This rail carries one end of every roller on a carton conveyor. It is on the side where people stand, so no axle or screw may show on its outer face.

Datum: the rail's rear end, and the tops of the legs that it is welded on, at x = 75 and 1,347. Sixteen Ø12 axles lie 60 mm up, from x = 33.4 at a pitch of 104.775; each stands 7.5 mm in the rail and is fixed at its far end. The line ends at x = 1,635. A side guide 12 mm thick sits on top, 82 mm up, its inner face 2 mm inside the rail's. It takes M4 screws at x = 85.8, 400.1, 819.2, 1,238.3 and 1,552.6. Two arms are welded to the inner face. Cartons and rollers put about 410 N on this rail. 300 a year.

The blind axle seats set the thickness. In 10 mm plate they can be 8 mm deep, which leaves the axle 0.5 mm at its end and keeps 2 mm of steel closed to the outside. They are flat-bottomed and Ø12.2, so an axle slides in endways with 0.2 mm of play.

The rail is 1,635 × 82 mm, laser-cut from S235; seats and threads are machined afterwards. Between the legs 410 N makes about 50 Nm, or some 5 MPa, so it could be thinner for strength alone.

The M4 threads enter the upper edge 4 mm from the inner face, under the guide's middle. They are 9 mm deep and lie halfway between rollers, clear of the seats. Edges are broken on both faces before welding and powder coating. Seats and threads are plugged while the rail is coated: 0.06 to 0.1 mm of powder on each wall would take 0.12 to 0.2 mm off a seat's diameter, which is most or all of the axle's play, and would clog the M4 threads.

The model, in build123d:

```python
"""Near rail. x runs along the line and y up: the rail's rear end is at x = 855 and the legs' tops are at y = 490. z = 0 is the inner face, z = 10 the outer."""

from collections import namedtuple
from build123d import *

G18, G14 = 9.73, 13.16  # ISO 228 pipe threads
PITCH = {3: 0.5, 4: 0.7, 5: 0.8, 6: 1, 8: 1.25, 10: 1.5, 12: 1.75, 16: 2, 20: 1.5, 30: 1.5, 42: 1.5, G18: 0.907, G14: 1.337}
CONV_REAR = 855
CONV_FRONT = 2490
RAIL_LOW = 490
RAIL_TOP = 572
NEAR_RAIL_T = 10
CHAIN_PITCH = 9.525
ROLLER_LINKS = 11
ROLLERS = 16
ROLLER_Z = 550
LAST_ROLLER = 2460
AXLE_D = 12
AXLE_IN = 7.5  # how far an axle stands in its flat-bottomed seat in the near rail
GUIDE_T = 12
UP = (Align.CENTER, Align.CENTER, Align.MIN)
Y = Vector(0, 1, 0)
Z = Vector(0, 0, 1)
ROLLER_PITCH = ROLLER_LINKS * CHAIN_PITCH
ROLLER_X = [LAST_ROLLER - ROLLER_PITCH * k for k in range(ROLLERS)][::-1]
GUIDE_SCREW_X = [x + ROLLER_PITCH / 2 for x in ROLLER_X[0::7] + ROLLER_X[3::8]]
Drilling = namedtuple("Drilling", "at along d depth kind blind sink bore")


def holes(mouths, along, d, depth, kind="plain", blind=False, sink=0, bore=None):
    return [Drilling(Vector(p), Vector(along), d, depth, kind, blind, sink, bore) for p in mouths]


def tapped(mouths, along, m, depth, blind=False):
    return holes(mouths, along, m, depth, "tapped", blind)


def revolved(section):
    """The solid of a half section given as (diameter, z)."""
    with BuildPart() as body:
        with BuildSketch(Plane.XZ):
            Polygon(*[(d / 2, z) for d, z in section], align=None)
        revolve(axis=Axis.Z)
    return body.part


def hole_section(h):
    """A blind thread is drilled two pitches deeper, and a blind hole ends in the drill's point."""
    mouth = [(h.d, -0.5)]
    if h.sink:
        mouth = [(h.sink + 1, -0.5), (h.d, (h.sink - h.d) / 2)]
    if h.bore:
        mouth = [(h.bore[0], -0.5), (h.bore[0], h.bore[1]), (h.d, h.bore[1])]
    core, floor = (h.d - PITCH[h.d], h.depth + 2 * PITCH[h.d]) if h.kind == "tapped" else (round(h.d - 0.2, 1), h.depth + 1) if h.kind == "reamed" else (h.d, h.depth)
    end = [(h.d, h.depth + 0.3), (0, h.depth + 0.3)]
    if h.blind:
        end = ([(h.d, h.depth), (core, h.depth)] if core < h.d else []) + [(core, floor), (0, floor + 0.3 * core)]
    return [(0, -0.5), *mouth, *end]


def drill(drillings):
    """Cuts the holes into the part that is being built."""
    tools = [Location(Plane(h.at, z_dir=h.along)) * revolved(hole_section(h)) for h in drillings]
    add(tools, mode=Mode.SUBTRACT)


def plate(length, width, t, drillings=(), windows=(), x=0, r=0):
    """A flat piece on z = 0 about (x, 0); windows are (x, y, length, width, corner radius)."""
    with BuildPart() as piece:
        with BuildSketch():
            with Locations((x, 0)):
                RectangleRounded(length, width, r) if r else Rectangle(length, width)
            for wx, wy, wl, ww, wr in windows:
                with Locations((wx, wy)):
                    RectangleRounded(wl, ww, wr, mode=Mode.SUBTRACT)
        extrude(amount=t)
        if drillings:
            drill(drillings)
    return piece.part


CONV_L = CONV_FRONT - CONV_REAR
CONV_X = (CONV_REAR + CONV_FRONT) / 2
AXLE_SEATS = holes([(x, ROLLER_Z, 0) for x in ROLLER_X], Z, AXLE_D + 0.2, AXLE_IN + 0.5, blind=True)
NEAR_RAIL_DRILLINGS = tapped([(x, RAIL_TOP, NEAR_RAIL_T - GUIDE_T / 2) for x in GUIDE_SCREW_X], -Y, 4, 9, blind=True)

with BuildPart() as rail:
    add(Pos(CONV_X, (RAIL_LOW + RAIL_TOP) / 2) * plate(CONV_L, RAIL_TOP - RAIL_LOW, NEAR_RAIL_T, r=2))
    with Locations(*[h.at for h in AXLE_SEATS]):
        Cylinder(AXLE_SEATS[0].d / 2, AXLE_SEATS[0].depth, align=UP, mode=Mode.SUBTRACT)
    drill(NEAR_RAIL_DRILLINGS)

result = rail.part
```
